Under a 304 g folding camera drone sits a video module that needs a closure. Datum: x rearward, y to the right, z up from the ground; the hull's floor is at z 13 and ±19.4 mm wide.

- Hull bosses end at z 9.7, at (−14.2, ±9) and (33.5, ±6), bored 1.35 mm.
- A 5 mm lens at (20.5, 0), ending at z 7.5, looks at the ground.
- Aerial wires of 0.8 mm hang down through the part at (7.9, −9.9) and (13.5, 9.9).
- A memory card 11 mm wide goes in from the left at x −4.6, z 9.3. Pushed home it is flush with the side, and a fingernail must reach it.
- 2 W of heat leaves a plate at z 12.5, x −3 to 58.
- Folded, the drone stands at the rear on leg pads at x 74, z 0; this part carries the front, with up to 3 N, and must keep it nearly level.
- A battery latch moves behind x 61.8.
- 80,000 a year.

The part is a shallow tray with several openings, so I mould it in ABS with 1.1 mm walls. Everything is drawn from above or below except the card slot, which takes the mould's only slide. There a scoop about 15 mm wide narrows to an 11.5 mm guide, so a nail reaches the card and the card still finds its holder.

Four towers of 5.5 mm carry the screw heads at z 8.7. A 1.7 × 5 screw then has 4 mm in the hull's boss.

Ten slots of 2.4 × 9 mm lie under the module, and two of them also pass the aerials. Five more, 17 mm long, open under the rear of the warm plate. The lens looks through a 5.6 mm hole and stays 0.2 mm inside the outer face, so it isn't the first thing to scrape.

Two hollow feet at (−10.8, ±14.2) reach down to z 1.1 and carry the front of the folded drone. Two hollow fins behind end at z 2.2. The tray stops at x 61.5, ahead of the latch.

The model, in FreeCAD:

```python
"""Belly cover."""

import math
import FreeCAD as App
import Part
from FreeCAD import Vector

WALL = 1.1
DRAFT = 1
SCREW_CLEAR = 2.0
SCREW_WELL = 3.5
SCREW_TOWER = 5.5
SIDES = (-1, 1)
FLOOR_Z = 13
FLANK_Y = 19.4
BELLY_SCREWS, BELLY_SEAT_Z = [(x, s * y) for x, y in ((-14.2, 9), (33.5, 6)) for s in SIDES], 9.7
BELLY_FOOT, BELLY_FIN = (-10.8, 14.2, 4.6, 1.1), (50.9, 13.5, 13.5, 2.2)  # x, y, size, height of the sole
FLOW_X = 20.5
AERIAL_X = 10.7
CARD_X, CARD_L, CARD_Z, CARD_W, CARD_MOUTH_Y = -4.6, 15.7, (8.4, 10.2), 11, -17.2  # microSD, 11 x 15; pushed home, it ends flush with the belly's side


def lean(height, angle=DRAFT):
    return abs(height) * math.tan(math.radians(angle))


def rect(x0, x1, y0, y1, r=0):
    return [(x0, y0, r), (x1, y0, r), (x1, y1, r), (x0, y1, r)]


def centred(x, y, length, width, r=0):
    return rect(x - length / 2, x + length / 2, y - width / 2, y + width / 2, r)


def both(x, y):
    return [(x, s * y) for s in SIDES]


def outline(corners, grow=0):
    """Wire of a polygon whose corners (x, y, radius) may be rounded, offset outward by grow."""
    points = [Vector(c[0], c[1], 0) for c in corners]
    turn = math.copysign(1, sum(a.cross(b).z for a, b in zip(points, points[1:] + points[:1])))
    runs = []
    for k, corner in enumerate(corners):
        come = (points[k] - points[k - 1]).normalize()
        go = (points[(k + 1) % len(points)] - points[k]).normalize()
        n0, n1 = (Vector(d.y, -d.x, 0) * turn for d in (come, go))
        tip = points[k] + (n0 + n1) * (grow / (1 + n0.dot(n1)))
        if len(corner) < 3 or not corner[2]:
            runs.append([tip])
            continue
        r = max(corner[2] + grow * math.copysign(1, turn * come.cross(go).z), 0.15)
        half = math.acos(come.dot(go)) / 2
        middle = tip + (go - come).normalize() * (r * (1 / math.cos(half) - 1))
        runs.append([tip - come * (r * math.tan(half)), middle, tip + go * (r * math.tan(half))])
    edges = []
    for run, after in zip(runs, runs[1:] + runs[:1]):
        if len(run) == 3:
            edges.append(Part.Arc(*run).toShape())
        if (run[-1] - after[0]).Length > 1e-6:
            edges.append(Part.LineSegment(run[-1], after[0]).toShape())
    return Part.Wire(edges)


def stack(corners, levels):
    """Ruled loft of an outline through levels (height, offset), or (height, offset, other corners)."""
    wires = [outline(other[0] if other else corners, grow).translated(Vector(0, 0, h)) for h, grow, *other in levels]
    return Part.makeLoft(wires, True, True)


def drafted(corners, wide, narrow, grow=0, angle=DRAFT):
    """An outline at height wide that leans in toward height narrow."""
    return stack(corners, [(wide, grow), (narrow, grow - lean(narrow - wide, angle))])


def prism(corners, start, end, grow=0):
    face = Part.Face(outline(corners, grow).translated(Vector(0, 0, start)))
    return face.extrude(Vector(0, 0, end - start))


def upright(shape):
    """Stands a shape up: its y becomes z, its z becomes -y."""
    return shape.rotated(Vector(0, 0, 0), Vector(1, 0, 0), 90)


def across(profile, grow=0):
    """A side profile (x, z), extruded right across."""
    return upright(prism(profile, -60, 60, grow))


def post(spots, d, root, tip, angle=DRAFT):
    """Round bosses (or core pins, if subtracted) of diameter d at the tip, with draft toward the root."""
    axis = Vector(0, 0, math.copysign(1, tip - root))
    return [Part.makeCone(d / 2 + lean(tip - root, angle), d / 2, abs(tip - root), Vector(x, y, root), axis) for x, y in spots]


def screw_well(spots, mouth, floor):
    """Counterbore down to the floor that a screw's head bears on, and the clearance hole beyond it."""
    wells = post(spots, SCREW_WELL, mouth, floor, 0.55)
    holes = [Part.makeCylinder(SCREW_CLEAR / 2, floor + 2 - mouth, Vector(x, y, mouth)) for x, y in spots]
    return wells + holes


def belly_skin(inset=0):
    top = FLOOR_Z + 2 * inset
    bulge = [(-24, 17), (-21, FLOOR_Z + 0.2), (-17.8, 6.5, 0.5), (25.5, 7.4, 20), (39, 12.2), (39, 17)]
    skin = stack(rect(-26, 42, -FLANK_Y + 0.1, FLANK_Y - 0.1), [(top + 0.01, -inset), (7.9 + 0.3 * inset, -0.5 - inset), (6, -2.2 - inset)])
    skin = skin.common(across(bulge, -inset))
    skin = skin.fuse(stack(rect(20, 38.8, -11, 11, 1.5), [(12 + inset, -inset), (7.75 + inset, -0.4 - inset)]))
    skin = skin.fuse(stack(rect(30, 61.5, -FLANK_Y + 0.2, FLANK_Y - 0.2, 2.5), [(top + 0.02, -inset), (12 + 0.3 * inset, -0.1 - inset), (10.3 + inset, -1.6 - 0.5 * inset)]))
    return skin.removeSplitter()


def card_slot(grow=0):
    """A scoop for a fingernail, which narrows to a guide for the card."""
    slot = lambda width: rect(CARD_X - width / 2, CARD_X + width / 2, *CARD_Z)
    return upright(stack(None, [(-CARD_MOUTH_Y - 0.1, grow, slot(CARD_W + 0.5)), (-CARD_MOUTH_Y + 0.6, grow + 0.02, slot(CARD_W + 0.5)), (FLANK_Y - 0.6, grow + 0.04, slot(CARD_L - 0.7)), (40, grow + 0.4, slot(CARD_L - 0.7))]))


x, y, d, sole = BELLY_FOOT
fin_x, fin_y, fin_l, fin_sole = BELLY_FIN
cover = belly_skin()
cover = cover.fuse(drafted(rect(CARD_X - CARD_L / 2, CARD_X + CARD_L / 2, -FLANK_Y + 0.25, -17), CARD_Z[0] + 0.1, 6.8))
cover = cover.cut(belly_skin(WALL))
cover = cover.cut(Part.makeBox(100, 50, 20 - FLOOR_Z, Vector(-30, -25, FLOOR_Z)))
cover = cover.fuse(drafted(rect(CARD_X - CARD_W / 2 - 1.1, CARD_X + CARD_L / 2, -18.4, CARD_MOUTH_Y - 0.15), 7.5, CARD_Z[1] + 1))  # backs the card's guide
cover = cover.fuse(post(both(x, y), d - 0.6, 7.3, sole, angle=3))
cover = cover.cut(post(both(x, y), d - 2.7, 9, sole + WALL, angle=3))
for side in SIDES:
    fin = centred(fin_x, side * fin_y, fin_l + 0.1, 5, 1.8)
    cover = cover.fuse(drafted(fin, 10.9, fin_sole, angle=4))
    cover = cover.cut(drafted(fin, 12, fin_sole + WALL, -WALL + lean(1.1, 4), angle=4))
cover = cover.fuse(post(BELLY_SCREWS[:2], SCREW_TOWER, 7.2, BELLY_SEAT_Z))
cover = cover.fuse(post(BELLY_SCREWS[2:], SCREW_TOWER, 8.3, BELLY_SEAT_Z))
cover = cover.removeSplitter()
cover = cover.cut(screw_well(BELLY_SCREWS, 5, BELLY_SEAT_Z - 1))
# downward camera; air slots under the video module, two of which pass the aerials, and under the heat spreader
cover = cover.cut(Part.makeCylinder(5.6 / 2, 5, Vector(FLOW_X, 0, 5)))
slots = []
for k in range(-2, 3):
    for slot_x, slot_y in both(AERIAL_X - 2.35 + 4.7 * k, 8.5):
        slots.append(prism(centred(slot_x, slot_y, 2.4, 9, 0.8), 5, 12))
    slots.append(prism(centred(fin_x - 1 + 3.6 * k, 0, 1.8, 17, 0.8), 5, 12))
cover = cover.cut(slots)
cover = cover.cut(card_slot())

result = cover.removeSplitter()
Part.show(result)
```
